Two clear pressure bowls per unit, at up to 15 bar, each need a guard that takes knocks, holds back the pieces if a bowl bursts and still shows the liquid from any side. Heights count from the top of the bowl's 41 mm grip, on which the guard stands: the bowl has a groove 33.8 mm across up to 1.4 mm, then a 35 mm barb to snap over, and the body's underside is at 68.5 mm, with a 37.4 mm collar hanging 7.5 mm below it and pockets at front and back, 21 mm wide and 11.5 mm high, whose inner faces lie 18.9 mm from the axis. The bowl is screwed out by hand, and the guard must come down with it without turning; modules sit 42 mm apart, our moulds take four side slides at most, oil and condensate are about at 0 to 45 °C, and we make 100,000 a year.

Containing a burst calls for a tough, stiff sleeve, so the jacket is injection moulded in 30% glass-filled PA6. Hung on the bowl alone, it would hold back only what flies sideways: if a bowl breaks across, 15 bar on its 27 mm bore throws the lower part down with about 860 N, and the jacket with it. So steel ties the jacket at both ends.

At the top, a staple of 2 mm spring wire goes in from the front, through the jacket and across both sides of the body's collar. Its legs are kinked to stay in, and it is drawn out by hand, with the line vented, before the bowl is unscrewed. Latches on the two tabs would also need a hand at the back, where there may be a wall. Without the staple the jacket hangs on the bowl alone, so its bow is left in plain view. At the foot, two hardened steel pins, 2.5 mm thick and 22 mm long, are pressed into the jacket under a ring on the bowl, which turns freely above them. The 0.4 mm catches couldn't carry the load.

Each leg or pin takes 430 N, half of it at each end. That presses on the nylon with 31 MPa at most (430 N on the 13.8 mm² of collar under a leg), where moist glass-filled PA6 holds about 100. It bends the staple with 1,450 MPa at most, where spring wire holds about 1,800, and the pins with about 850 (215 N at 6.1 mm), which soft steel wouldn't hold. A burst strikes harder than a steady load, so bowls must still be burst in their guards to prove the margin. What breaks off below the bowl's ring has only the catches to hold it, so these tests must also show that bowls break above it.

Two neighbours must change to suit. The bodies' designer is asked for a collar that hangs 10.5 mm down instead of 7.5 mm, with a 2.2 mm hole from front to back along each side, 36.4 mm apart and 4 mm below the body's underside. The collar's wall is only 1.7 mm thick, so the holes are open on its outside and leave 0.1 mm to the bowl's thread. They may break into it, as the bowl seals above, but they take a sixth of the collar's section, which the burst tests must prove too. The bowl's designer is asked for a ring 35 mm across, from 6.4 to 9 mm up, bevelled on top and with a 0.5 mm radius in the corner under it, where a crack could start.

Four windows let the level be seen from every side and use exactly the four slides allowed. The front and back slides also form the holes for staple and pins, with core pins that reach into the main core and draw before it. Each opens 10.4 x 30.4 mm, with a bevelled outer edge, and leaves bars about 19 mm wide between.

The bore widens from 35.6 mm at the foot to 37.8 mm at the top. That releases the core and lets the top pass over the body's collar with 0.2 mm to spare. Between the flat pads round the windows, the wall goes from 2.5 mm down to 1.4 mm; at the pads' corners it is up to 4.2 mm thick.

Two catches, 8 mm wide and 1.2 mm high, reach 0.4 mm under the bowl's barb. Because there are only two, the jacket can spring oval to pass it and the ring above it. They hold the jacket on the bowl until the pins are in. They keep 0.2 mm of play in the groove, so the bowl turns freely. Two tabs, 20.6 mm wide and 1.4 mm thick, rise 11.3 mm into the body's pockets and stop the jacket turning with it.

CAD program (build123d, mm):

```python
"""Jacket. It stands on z = 0, the top of the bowl's grip; BODY_BOTTOM, PANEL_BOTTOM and BOWL_Z count from the port axis, 93 mm above that."""

from math import hypot
from build123d import *

DEEP_DRAFT = 1
PLAY = 0.2  # between mouldings
BODY_BOTTOM = -24.5
BODY_CHAMFER = 2
PANEL_W = 20.6
PANEL_BOTTOM = -13
COLLAR_R = 18.7
BOWL_Z = -93
JACKET_R, PAD_Y, PAD_W, PAD_RUN_OUT = 20.3, 20.5, 16, 3.5
JACKET_BORE_R = 17.8
TAB_Y = 19.1
CATCH_R = 17.1
CATCH_W = 8
CATCH_H = 1.2
JACKET_H = BODY_BOTTOM - BOWL_Z - PLAY
WINDOW_W, WINDOW_H, WINDOW_Z, WINDOW_R, WINDOW_BEVEL = 12, 32, 24.5, 2, 0.8
STAPLE_D, STAPLE_X, STAPLE_Z = 2, 18.2, 64.5  # spring wire, pushed in from the front across the body's collar
PIN_D, PIN_X, PIN_Z = 2.5, 16.75, 4.9  # pressed in under the bowl's ring
CUT = Mode.SUBTRACT


def level(z, x=0, y=0):
    return Plane((x, y, z))


def revolved(profile, plane=Plane.XY, mode=Mode.ADD):
    """Revolves (radius, height) points about the plane's normal; a third number rounds that corner."""
    with BuildSketch(Plane(plane.origin, plane.x_dir, -plane.y_dir)) as section:
        Polygon(*[point[:2] for point in profile], align=None)
        for r, z, radius in (point for point in profile if len(point) == 3):
            fillet(section.vertices().sort_by_distance((r, z))[0], radius)
    revolve(section.sketch, Axis(plane.origin, plane.z_dir), mode=mode)


with BuildPart() as jacket:
    with BuildSketch():
        Circle(JACKET_R)
        with PolarLocations(PAD_Y, 4):
            Polygon((0, -PAD_W / 2), (0, PAD_W / 2), (-4, PAD_W / 2 + 3), (-4, -PAD_W / 2 - 3), align=None)
    extrude(amount=JACKET_H)
    corner = hypot(PAD_Y, PAD_W / 2) + PLAY
    revolved([(JACKET_BORE_R, 0), (JACKET_R - PLAY, 0), (corner, PAD_RUN_OUT), (corner, JACKET_H), (COLLAR_R + PLAY, JACKET_H)], mode=Mode.INTERSECT)
    with BuildSketch():  # two catches snap under the bowl's barb as the jacket springs oval
        Rectangle(CATCH_W, 2 * COLLAR_R)
        Circle(CATCH_R, mode=CUT)
    extrude(amount=CATCH_H)
    tab = [(PAD_W / 2, JACKET_H), (PANEL_W / 2, JACKET_H + BODY_CHAMFER), (PANEL_W / 2, PANEL_BOTTOM - BOWL_Z - PLAY)]
    for angle in (0, 90, 180, 270):
        face = Plane.XZ.rotated((0, 0, angle)).offset(PAD_Y)
        if angle % 180 == 0:  # tabs key the jacket in the body while the bowl turns inside it
            with BuildSketch(face):
                Polygon(*tab, *[(-x, z) for x, z in tab[::-1]], align=None)
            extrude(amount=TAB_Y - PAD_Y)
            draft(jacket.faces().sort_by_distance(face.z_dir * TAB_Y + (0, 0, JACKET_H + 5))[0], level(JACKET_H), DEEP_DRAFT)
        for inset, depth, taper in ((0, WINDOW_BEVEL + PLAY, 45), (WINDOW_BEVEL, 5, 2)):
            with BuildSketch(face), Locations((0, WINDOW_Z)):
                RectangleRounded(WINDOW_W - 2 * inset, WINDOW_H - 2 * inset, WINDOW_R - inset)
            extrude(amount=-depth, taper=taper, mode=CUT)
    for d, x, z in ((STAPLE_D + PLAY, STAPLE_X, STAPLE_Z), (PIN_D, PIN_X, PIN_Z)):  # the staple ties the jacket to the body, the pins hold the bowl in it
        with BuildSketch(Plane.XZ), Locations((-x, z), (x, z)):
            Circle(d / 2)
        extrude(amount=JACKET_R, both=True, mode=CUT)

result = jacket.part
```
